- One of 17 rolling elements between the two rings of a tapered roller bearing; 3.4 million a year.
- Datum: the apex on the bearing's axis where both raceways meet. The raceways are straight cones at 15° and 20° to that axis.
- Usable raceway, measured from the apex along each cone: 105.0 to 122.0 mm (inner), 103.7 to 122.5 mm (outer).
- An inner-ring rib stops the large end. Its face stands square to a line at 15.4° from the apex, 122.79 mm along it, and bears between radii of 32.65 and 33.7 mm from the bearing's axis.
- A second rib faces the small end, 104.0 mm along the inner raceway; no contact in running.
- Cage pocket: 104.1 to 123.0 mm from the apex along the roller's axis.
- Load: up to 4.1 kN across the flank, 360 N against the rib, with slight misalignment.
- Hot gear oil, 120 °C.

Two raceways 5 degrees apart make this a truncated cone of 2.5 degrees half-angle on a 17.5-degree axis. Its ends lie 104.3 and 122.8 mm from the apex, 0.2 mm inside the pocket at each end. That makes it 18.5 mm long and 9.9 mm in mean diameter.

The steel is 100Cr6, cold headed, hardened through, then ground and finished with a stone on flank and large end. The taper lets the blank leave the die. The 0.8 mm corners suit heading and keep the flank within the usable raceway.

A straight flank would load its ends when tilted, so it is an arc that falls 0.015 mm toward each end.

The large end is a sphere. A radius of 122.8 mm would touch the rib at 32.6 mm, off its land, and 90 mm would reach its outer edge. With 104 mm it touches at 33.3 mm. A recess 4 mm across leaves a ring to bear there. The small end meets only the cage, lightly, and stays as headed.

CAD program (OpenSCAD, mm):

```openscad
/*
Roller. The origin is the middle of its large end; z runs along its own axis toward the apex.
*/

$fn = 96;

CUP_ANGLE = 20;
CONE_ANGLE = 15;
ROLLER_TAPER = (CUP_ANGLE - CONE_ANGLE) / 2;
ROLLER_LENGTH = 18.5;
LARGE_END = 122.8; // from the apex
ROLLER_CORNER = 0.8;
CROWN = 0.015; // by which the flank falls away toward each end, so that the ends carry no load
END_RADIUS = 104; // spherical large end
RECESS_D = 4; // in the large end
RECESS_DEPTH = 0.5;

FLANK_STEPS = 20;
eps = 0.01;

// At z from the large end, without the crown.
function roller_radius(z) = (LARGE_END - z) * tan(ROLLER_TAPER);

function flank(z) = roller_radius(z) - CROWN * pow(2 * z / ROLLER_LENGTH - 1, 2);

// Full width, so that only the corners at the flank are rounded.
module outline() {
    heights = [for (i = [0 : FLANK_STEPS]) ROLLER_LENGTH * i / FLANK_STEPS];

    offset(r = ROLLER_CORNER)
        offset(delta = -ROLLER_CORNER)
            intersection() {
                polygon(concat(
                    [for (z = heights) [flank(z), z]],
                    [for (i = [FLANK_STEPS : -1 : 0]) [-flank(heights[i]), heights[i]]],
                    [[0, -1]] // clear of the spherical end
                ));
                translate([0, END_RADIUS])
                    circle(r = END_RADIUS, $fn = 1440);
            }
}

module recess() {
    bottom = RECESS_D / 2 - RECESS_DEPTH; // 45 degree wall
    polygon([
        [-RECESS_D / 2, -eps],
        [RECESS_D / 2, -eps],
        [RECESS_D / 2, 0],
        [bottom, RECESS_DEPTH],
        [-bottom, RECESS_DEPTH],
        [-RECESS_D / 2, 0]
    ]);
}

module section() {
    intersection() {
        difference() {
            outline();
            recess();
        }
        translate([0, -1])
            square([roller_radius(0) + 1, ROLLER_LENGTH + 2]);
    }
}

rotate_extrude()
    section();
```
